A toy car's tail should show a friendly face whose eyes light up. The part stands in front of a plain upright plate, between side walls 100 mm apart, on a 3 mm deck with slots 3 mm wide from 13.04 to 29.96 mm either side of the midplane. Through the plate come four 5 mm LEDs, 34 and 25.5 mm from the midplane and 20 and 17.5 mm above the deck, standing 2.6 mm proud. Two screw heads, 5.6 mm wide and 2.4 mm high, sit 43 mm out and 8 mm up. A battery drawer slides out over the part, its floor's underside 30 mm above the deck, and a finger must get under that floor's edge in the middle. Only hands load it, and the drawer, 0.18 kg with its cells, when it is out. The kit is built without glue, 1,000 a year.

Depth comes from the layer itself: 3 mm plywood, laser-cut right through, with the plain plate showing behind. At 3 mm it also hides the LEDs, whose tips end 0.4 mm below its face, and the screw heads, which lie 0.6 mm below it.

Each eye is a single opening round both LEDs and clears them by at least 0.8 mm. The screws get round holes of 7.6 mm, 1 mm clear of the heads. The mouth is a slot, 30 x 5.5 mm.

The plate fills the 100 mm between the walls and is 30 mm high, so its top edge is level with the drawer's floor and helps to guide it. In the middle, a notch 48 mm wide at the top and 7 mm deep lets a finger under the floor.

Two tabs, 17 mm wide, are pressed into the deck. Slits run up from them into the plate and make them springy.

The part in build123d (millimetres):

```python
"""Face mask, drawn lying on its back: x from the midplane, y up from the top of the deck, z out from the plate behind it."""

import math
from build123d import *

T = 3  # sheets sanded to +-0.1; slots are cut to the thickness measured on each batch
LEAD_IN = 0.6
SLIT_W, SLIT_EYE = 0.7, 1.4  # the slits that make a tab springy
BODY_X = 53
INNER_X = BODY_X - T
FACE_H = 30
MASK_TAB = (13, 30)
MASK_NOTCH = [(24, FACE_H), (15.5, 23, 6)]
EYE = [(17.5, 17.5, 0.4), (24, 12.5, 3), (29, 15.5, 3), (38.5, 15.5, 1), (43, 23.3, 1), (27, 23.3, 5)]
MOUTH_L, MOUTH_W, MOUTH_H = 30, 5.5, 9.5
MASK_SLITS = [[(27, 8), (19, 0), (19, -T)], [(34.5, 6.5), (32.5, 6.5), (25, 0), (25, -T)]]
TAIL_SCREW = (43, 8)
SCREW_EYE_D = 7.6


def sin(degrees):
    return math.sin(math.radians(degrees))


def tan(degrees):
    return math.tan(math.radians(degrees))


def both(half):
    """The whole of a symmetric outline."""
    return [*half, *((-c[0], *c[1:]) for c in reversed(half) if c[0])]


def hands(corners, pair):
    return [corners, [(-c[0], *c[1:]) for c in reversed(corners)]] if pair else [corners]


def outline(corners, mode=Mode.ADD, pair=False):
    """A polygon with rounded corners; pair: and its mirror image."""
    for ring in hands(corners, pair):
        points, turns = [Vector(*c[:2]) for c in ring], []
        for corner, before, here, after in zip(ring, points[-1:] + points, points, points[1:] + points[:1]):
            if len(corner) == 2:
                turns.append([here])
                continue
            back, on = (before - here).normalized(), (after - here).normalized()
            half, radius = back.get_angle(on) / 2, corner[2]
            turns.append([here + back * (radius / tan(half)), here + (back + on).normalized() * (radius / sin(half) - radius), here + on * (radius / tan(half))])
        edges = []
        for turn, following in zip(turns, turns[1:] + turns[:1]):
            if len(turn) == 3:
                edges.append(Edge.make_three_point_arc(*turn))
            if (following[0] - turn[-1]).length > 1e-6:
                edges.append(Edge.make_line(turn[-1], following[0]))
        add(Face(Wire(edges)), mode=mode)


def holes(spots, d, pair=False):
    with Locations(*(spot for ring in hands(spots, pair) for spot in ring)):
        Circle(d / 2, mode=Mode.SUBTRACT)


def tab_corners(span, root, length):
    tip, lead = root + length, math.copysign(LEAD_IN, length)
    return [(span[0], root), (span[0], tip - lead), (span[0] + LEAD_IN, tip), (span[1] - LEAD_IN, tip), (span[1], tip - lead), (span[1], root)]


def tab(us, v, length, pair=False):
    """A tab that points up, or down if its length is negative."""
    outline(tab_corners(us, v, length), pair=pair)


def slits(paths, pair=False, eye=SLIT_EYE):
    """Spring slits, each from its eye out to the edge."""
    for path in paths:
        for points in hands(path, pair):
            for a, b in zip(points, points[1:]):
                SlotCenterPoint((Vector(*a) + Vector(*b)) / 2, b, SLIT_W, mode=Mode.SUBTRACT)
        if eye:
            holes(path[:1], eye, pair)


with BuildPart() as mask:
    with BuildSketch():
        outline(both([(INNER_X, 0), (INNER_X, FACE_H), *MASK_NOTCH]))
        tab(MASK_TAB, 0, -T, pair=True)
        outline(EYE, Mode.SUBTRACT, pair=True)
        with Locations((0, MOUTH_H)):
            SlotOverall(MOUTH_L, MOUTH_W, mode=Mode.SUBTRACT)
        holes([TAIL_SCREW], SCREW_EYE_D, pair=True)
        slits(MASK_SLITS, pair=True)
    extrude(amount=T)

result = mask.part
```
